- Guards a cooling fan at the open end of a compressor's crankcase and lets its air in.
- Datum: the shaft's axis, at the crankcase's end face.
- Crankcase: round, 59 mm in radius. Two M4 threads, one each side at shaft height, lie 24 mm behind the face in bosses 59.6 mm from the axis.
- Above the shaft the end wall has a notch, from 45 to 74 mm up, widening from 26 to 58 mm. It must be closed, or cooling air escapes.
- The cylinder block begins 79 mm above the shaft. The crankcase's neck, which carries it, and the crankcase's feet reach out to the end face.
- Fan: 50 mm in radius. The shaft's end stands 6 mm proud of the face.
- Fingers must not reach the fan.
- Warm air, vibration, knocks in use.
- 80,000 a year.

A guard with this many openings is cheapest as one moulding. PA6-GF30 stands the warmth and the knocks.

The cover is a shallow cup that slips over the crankcase with about 0.6 mm to spare. Its skirt reaches 15 mm back, and is cut away where the neck and feet are in the way. Two tongues run on to the M4 screws at the sides. A flat tab above the cup covers the notch and stops 0.5 mm under the cylinder block.

The front stands 22 mm ahead of the end face, well clear of the shaft. Its air slots cover most of the fan's ring, and the widest is 7.4 mm, too narrow for a finger.

All slots run along the shaft, so the mould opens that way and forms them without slides. Only the holes in the skirt need side pins. The walls stay between about 2 and 3 mm for even cooling.

The part in FreeCAD (millimetres):

```python
"""Fan cover. The origin lies on the shaft's axis, 124 mm behind the crankcase's end face; x points out along the shaft, z up."""

import FreeCAD as App
import Part
from FreeCAD import Vector

M4 = (4, 0.7)
CLEAR = {M4: 4.5}
CYL_X = 87
CASE_R = 59
CASE_X1 = 124
COVER_R, COVER_X0, COVER_X1, COVER_WALL, COVER_SCREW_X, BADGE_R = 62.5, 109, 146, 2.5, 100, 27
BLOCK_Z = 79

COVER_HOLES = [(CLEAR[M4], COVER_SCREW_X), (3, CASE_X1 + 4)]

ORIGIN = Vector(0, 0, 0)
X_AXIS = Vector(1, 0, 0)


def polygon_face(points):
    return Part.Face(Part.makePolygon([*points, points[0]]))


def fillet_at(shape, radius, *centres):
    """Fillets the edges whose centres of mass lie at the given points."""
    edges = [min(shape.Edges, key=lambda e: e.CenterOfMass.distanceToPoint(c)) for c in centres]
    return shape.makeFillet(radius, edges)


def turned(corners):
    """Revolves (radius, x) corners about the X axis."""
    return polygon_face([Vector(x, r, 0) for r, x in corners]).revolve(ORIGIN, X_AXIS, 360)


def cover_room():
    """The inside of a fan cover, and all behind its rim, which is cut back at the neck and the feet."""
    far = 2 * COVER_R
    rim = [(CASE_X1 + 0.3, far), (CASE_X1 + 0.3, 41), (COVER_X0, 40), (COVER_X0, 11), (COVER_SCREW_X - 7, 9.5),
           (COVER_SCREW_X - 7, -9.5), (COVER_X0, -11), (COVER_X0, -44), (CASE_X1 + 1, -45.5), (CASE_X1 + 1, -far)]
    outline = [(0, far), *rim, (0, -far)]
    behind = polygon_face([Vector(x, -far, z) for x, z in outline]).extrude(Vector(0, 2 * far, 0))
    behind = fillet_at(behind, 3, Vector(COVER_X0, 0, 11), Vector(COVER_X0, 0, -11))
    behind = fillet_at(behind, 4, Vector(COVER_SCREW_X - 7, 0, 9.5), Vector(COVER_SCREW_X - 7, 0, -9.5))
    inside = turned([(0, CYL_X), (CASE_R + 0.95, CYL_X), (CASE_R + 0.4, COVER_X1 - 10),
                     (BADGE_R, COVER_X1 - 2.8), (0, COVER_X1 - 2.8)])
    inside = fillet_at(inside, 2, Vector(COVER_X1 - 10, 0, 0))
    return behind.fuse(inside).removeSplitter()


def make_slot(length, width, depth):
    """A round-ended slot along Y, centred on the X axis, from the crankcase's end face outwards."""
    r = width / 2
    a = length / 2 - r
    x = CASE_X1
    wire = Part.Wire([
        Part.LineSegment(Vector(x, -a, -r), Vector(x, a, -r)).toShape(),
        Part.Arc(Vector(x, a, -r), Vector(x, a + r, 0), Vector(x, a, r)).toShape(),
        Part.LineSegment(Vector(x, a, r), Vector(x, -a, r)).toShape(),
        Part.Arc(Vector(x, -a, r), Vector(x, -a - r, 0), Vector(x, -a, -r)).toShape(),
    ])
    return Part.Face(wire).extrude(Vector(depth, 0, 0))


def make_slots():
    depth = COVER_X1 + 1 - CASE_X1
    starts = (90, 210, 330)
    spoke = make_slot(23, 4.5, depth).translated(Vector(0, 41.5, 0))
    slots = [spoke.rotated(ORIGIN, X_AXIS, start) for start in starts]
    # rings of tapered slots: radius, inner width, outer width
    for radius, inner, outer in ((35, 3.0752, 5), (48, 5.4752, 7.4)):
        slot = polygon_face([
            Vector(CASE_X1, radius - 5.5, -inner / 2), Vector(CASE_X1, radius + 5.5, -outer / 2),
            Vector(CASE_X1, radius + 5.5, outer / 2), Vector(CASE_X1, radius - 5.5, inner / 2),
        ]).extrude(Vector(depth, 0, 0))
        for start in starts:
            for i in range(9):
                slots.append(slot.rotated(ORIGIN, X_AXIS, start + 16 + 11 * i))
    for z, length in ((7, 34), (12.5, 29), (18, 17)):
        slot = make_slot(length, 3.6, depth)
        slots += [slot.translated(Vector(0, 0, -z)), slot.translated(Vector(0, 0, z))]
    return Part.makeCompound(slots)


def make_fan_cover():
    # shuts the neck's notch
    tab_x = CASE_X1 + 0.3
    tab_depth = COVER_WALL - 0.3
    tab_top = BLOCK_Z - 0.5
    tab = polygon_face([
        Vector(tab_x, 16, 55), Vector(tab_x, 38, tab_top), Vector(tab_x, -38, tab_top), Vector(tab_x, -16, 55),
    ]).extrude(Vector(tab_depth, 0, 0))
    tab = fillet_at(tab, 1, Vector(tab_x + tab_depth / 2, 38, tab_top), Vector(tab_x + tab_depth / 2, -38, tab_top))

    cover = turned([(0, CYL_X), (COVER_R + 0.2, CYL_X), (COVER_R - 0.4, COVER_X1 - 8), (BADGE_R, COVER_X1 - 0.6), (BADGE_R - 0.2, COVER_X1),
                    (BADGE_R - 3.5, COVER_X1), (BADGE_R - 3.8, COVER_X1 - 0.6), (BADGE_R - 5.5, COVER_X1), (0, COVER_X1)])
    cover = fillet_at(cover, 3, Vector(COVER_X1 - 8, 0, 0))
    cover = cover.fuse(tab).cut(cover_room()).removeSplitter()
    for d, x in COVER_HOLES:
        cover = cover.cut(Part.makeCylinder(d / 2, 4 * COVER_R, Vector(x, -2 * COVER_R, 0), Vector(0, 1, 0)))
    return cover.cut(make_slots()).removeSplitter()


result = make_fan_cover()
Part.show(result)
```
